Two locating pins on a robot's half of a tool changer enter the tool plate at every change. This part receives one of them and takes its side load of 11.7 kN.

The pin is hardened steel, 14.96 mm in diameter for the first 13 mm from the mating face, then tapering to 9 mm at its tip, 37 mm out. It can arrive 2 mm off centre and tilted by 0.5 degrees. Once home, it may have no more than 0.05 mm of play. One pin bears on a strip only 4 mm wide.

The plate is 7075 aluminium, 38 mm thick. From its face it has a counterbore of 26.2 mm, 4.3 mm deep, then a 22 H7 hole down to 25 mm, then a 17 mm hole right through. The part must stay 0.3 mm below the face. Expect oil mist, dust and a million entries. Make 600 a year.

A long close bore would bind on a tilted pin, so only a short land guides it: 15 mm in diameter and 2.5 mm long. With 0.04 mm of play it accepts about 0.04 / 2.5 rad, or 0.9 degrees. Below the land the bore opens to 15.8 mm, and it stays open at the end for the pin's tip.

The land lies inside the 26 mm head, which has clearance in its counterbore. The press fit of the 22.04 mm shank therefore cannot squeeze the land smaller. A mouth of 17 mm leaves 4 mm to each side of the pin's tip.

Under the pin with the narrow strip, the side load puts 11,700 / (4 × 2.5) = 1,170 MPa on the land, far too much for a soft bushing. It is turned from 16MnCr5, case-hardened, and ground on land and shank. A relief groove under the head lets the wheel run out and the head seat flat. It is 2 mm wide and 0.42 mm deep, and its corner radii are 0.3 mm, less than its depth, so it reaches right up to the head. With corner radii of 1 mm, a band 0.18 mm wide would stay at the shank's full diameter in the corner. The wheel cannot reach such a band, and the grinding stock left on it could hold the head off its seat.

CAD program (FreeCAD, mm):

```python
"""Pin bushing. z = 0 is the head's face, 0.3 below the plate's face; the shank points to -z."""

import math

import FreeCAD as App
import Part
from FreeCAD import Vector

PRESS = 0.04
PIN_D = 15
BUSH_HEAD_D = 26
BUSH_HEAD_T = 4
BUSH_MOUTH = 17
BUSH_LEAD = 1
BUSH_LAND, BUSH_CLEAR_D = 2.5, 15.8  # a short land in the head, which is not pressed, lets the pin in at 0.8 degrees of tilt
BUSH_D = 22
BUSH_L = 24
BUSH_RELIEF_D = 21.2
BUSH_RELIEF_W = 2
RELIEF_R = 0.3  # less than the groove's depth, so that it reaches right up to the head


def turned(profile):
    """Revolves a list of (r, z) about the z axis."""
    points = [Vector(r, 0, z) for r, z in profile]
    face = Part.Face(Part.makePolygon(points + points[:1]))
    return face.revolve(Vector(0, 0, 0), Vector(0, 0, 1), 360)


def relief(d, z, width):
    """A round-cornered relief down to the diameter d."""
    r = d / 2
    top = z + width
    m = RELIEF_R * (1 - math.sqrt(0.5))
    low_start, low_end = Vector(r + RELIEF_R, 0, z), Vector(r, 0, z + RELIEF_R)
    high_start, high_end = Vector(r, 0, top - RELIEF_R), Vector(r + RELIEF_R, 0, top)
    outer_high, outer_low = Vector(r + 4 * RELIEF_R, 0, top), Vector(r + 4 * RELIEF_R, 0, z)
    wire = Part.Wire([
        Part.Arc(low_start, Vector(r + m, 0, z + m), low_end).toShape(),
        Part.LineSegment(low_end, high_start).toShape(),
        Part.Arc(high_start, Vector(r + m, 0, top - m), high_end).toShape(),
        Part.LineSegment(high_end, outer_high).toShape(),
        Part.LineSegment(outer_high, outer_low).toShape(),
        Part.LineSegment(outer_low, low_start).toShape(),
    ])
    return Part.Face(wire).revolve(Vector(0, 0, 0), Vector(0, 0, 1), 360)


BUSH_R = (BUSH_D + PRESS) / 2
BUSH_OUTSIDE = [
    (BUSH_R - 0.4, -BUSH_L), (BUSH_R, 1.5 - BUSH_L), (BUSH_R, -BUSH_HEAD_T), (BUSH_HEAD_D / 2, -BUSH_HEAD_T), (BUSH_HEAD_D / 2, -0.4), (BUSH_HEAD_D / 2 - 0.4, 0),
]
BUSH_INSIDE = [
    (BUSH_CLEAR_D / 2 + 0.4, -BUSH_L), (BUSH_CLEAR_D / 2, 0.4 - BUSH_L), (BUSH_CLEAR_D / 2, -BUSH_LEAD - BUSH_LAND - 1),
    (PIN_D / 2, -BUSH_LEAD - BUSH_LAND), (PIN_D / 2, -BUSH_LEAD), (BUSH_MOUTH / 2, 0),
]

part = turned(BUSH_OUTSIDE + BUSH_INSIDE[::-1])
part = part.cut(relief(BUSH_RELIEF_D, -BUSH_HEAD_T - BUSH_RELIEF_W, BUSH_RELIEF_W))

result = part.removeSplitter()
Part.show(result)
```
